Behind the wearer's back, one piece ties the left and right halves of an exoskeleton's hip frame together and carries the battery mount. Twenty are needed a year.

Positions count from the middle of the back, across and up.
- Side bars: one lies flat against each end, 40 mm high and 8 mm thick, reaching from 107 to 194 mm; beyond 174 mm its corner curves away. Each has 5.5 mm holes at 116, 136 and 156 mm across, in rows 9 mm above and below the middle.
- Each side bar must set from 10 mm inward to 30 mm outward, held by four M5 screws.
- Battery mount: four M5 screws at 30 mm either side, in the same two rows. Their far ends can't be reached with a tool.
- Load: one hip may push forward while the other pushes back, which twists the piece with 60 N m.

Width has to be set without steps, so each end gets two slots whose end centres lie 126 and 166 mm from the middle. Screws in the side bar's outer four holes give 10 mm either way. Moved to the inner four, they reach from 10 to 30 mm outward.

The bar is 348 mm long, which leaves 5 mm beyond the slots, and 40 mm high like its neighbours. At 8 mm thick, the full section takes the 60 N m twist at 60,000 / (0.29 x 40 x 8²) = 81 MPa. The slots weaken the ends. The side bars cover them at the narrow settings, but at the widest their inner 14 mm lie bare, so that setting needs a load test.

The battery mount's screws can't take nuts, so their four holes are tapped M5 straight into the bar. That, and the twist, speak for 7075-T6. It is milled from flat bar and clear-anodised.

CAD program (build123d, mm):

```python
"""Rear bar."""

from build123d import *

CLEAR = {3: 3.4, 4: 4.5, 5: 5.5, 8: 9}
FRAME_H = 40
FRAME_ROWS = (-9, 9)
REAR_T, REAR_L, REAR_SLOT = 8, 348, (126, 166)  # each side bar sets 10 in or out, and 30 out on its inner holes
ADAPTOR_SCREW_Y = 30
ON_FLOOR = (Align.CENTER, Align.CENTER, Align.MIN)


def posts(points, d, z0, z1, mode=Mode.ADD, plane=Plane.XY):
    """Cylinders at points of a plane, between two heights."""
    with Locations(*[plane.location * Pos(x, y, min(z0, z1)) for x, y in points]):
        Cylinder(d / 2, abs(z1 - z0), align=ON_FLOOR, mode=mode)


def holes(points, d, z0, z1, plane=Plane.XY):
    posts(points, d, z0, z1, Mode.SUBTRACT, plane)


ADAPTOR_HOLES = [(way * ADAPTOR_SCREW_Y, z) for way in (-1, 1) for z in FRAME_ROWS]

with BuildPart() as bar:
    with BuildSketch():
        RectangleRounded(REAR_L, FRAME_H, 3)
        with GridLocations(sum(REAR_SLOT), FRAME_ROWS[1] - FRAME_ROWS[0], 2, 2):  # width adjustment
            SlotCenterToCenter(REAR_SLOT[1] - REAR_SLOT[0], CLEAR[5], mode=Mode.SUBTRACT)
    extrude(amount=REAR_T)
    holes(ADAPTOR_HOLES, 5, 0, REAR_T)

result = bar.part
```
